Front wall of a clear dust cover for a rack of test tubes. The cover is lifted off and put back daily, and the tubes must stay visible.

The wall follows the machine's bowed front. Its outer face has a radius of 1,906 mm and spans 390 mm between its ends. With z = 0 at the tray that it stands on, the cover's 3 mm top rests on it at z = 103. A lip on the tray, 1.5 mm high and 0.5 mm behind the wall's inner face, keeps the cover in place.

Behind each end an end wall butts against its inner face: 3 mm thick, outer face 195 from the middle, front edge 3 mm behind the wall's outer corner. The end walls and the top are acrylic. The load is only the cover's own 0.7 kg and the odd knock. We need 600 a year.

This is a plain strip of 3 mm acrylic, like the walls it meets, laser-cut 103 mm high and about 390 mm long.

The bow is shallow, 10 mm in the middle, and the strip could be sprung into place cold. That would lock in about 3,000 x 1.5 / 1,906 = 2.4 MPa at its faces, and the solvent cement of the joints crazes acrylic that is under stress. So it is bowed hot over a form and cooled slowly, which anneals the cut edges as well.

The ends are square to the curve. The end walls are cut straight, so a wedge of up to 0.3 mm stays open at each joint and must be filled with a thickened solvent cement: the thin kind does not bridge a gap. There are no holes or lips: the lower edge simply stands on the tray.

CAD program (OpenSCAD, mm):

```openscad
// Cover front.

$fn = 96;

WIDTH = 390;
DEPTH = 210;
BOW = 10;  // the whole front stands this much further forward in the middle
BOW_R = (pow(WIDTH / 2, 2) + pow(BOW, 2)) / (2 * BOW);
BOW_Y = BOW_R - DEPTH / 2 - BOW;
BOW_ANGLE = 2 * asin(WIDTH / 2 / BOW_R);
COVER_H = 106;
COVER_T = 3;

// Points along an arc about the origin, from angle a1 to angle a2
function arc(r, a1, a2) = [
    for (i = [0:$fn])
        let (a = a1 + (a2 - a1) * i / $fn)
        [r * cos(a), r * sin(a)]
];

module bowed_strip() {
    start = -90 - BOW_ANGLE / 2;
    end = -90 + BOW_ANGLE / 2;
    translate([0, BOW_Y])
        polygon(concat(
            arc(BOW_R, start, end),
            arc(BOW_R - COVER_T, end, start)
        ));
}

linear_extrude(height = COVER_H - COVER_T)
    bowed_strip();
```
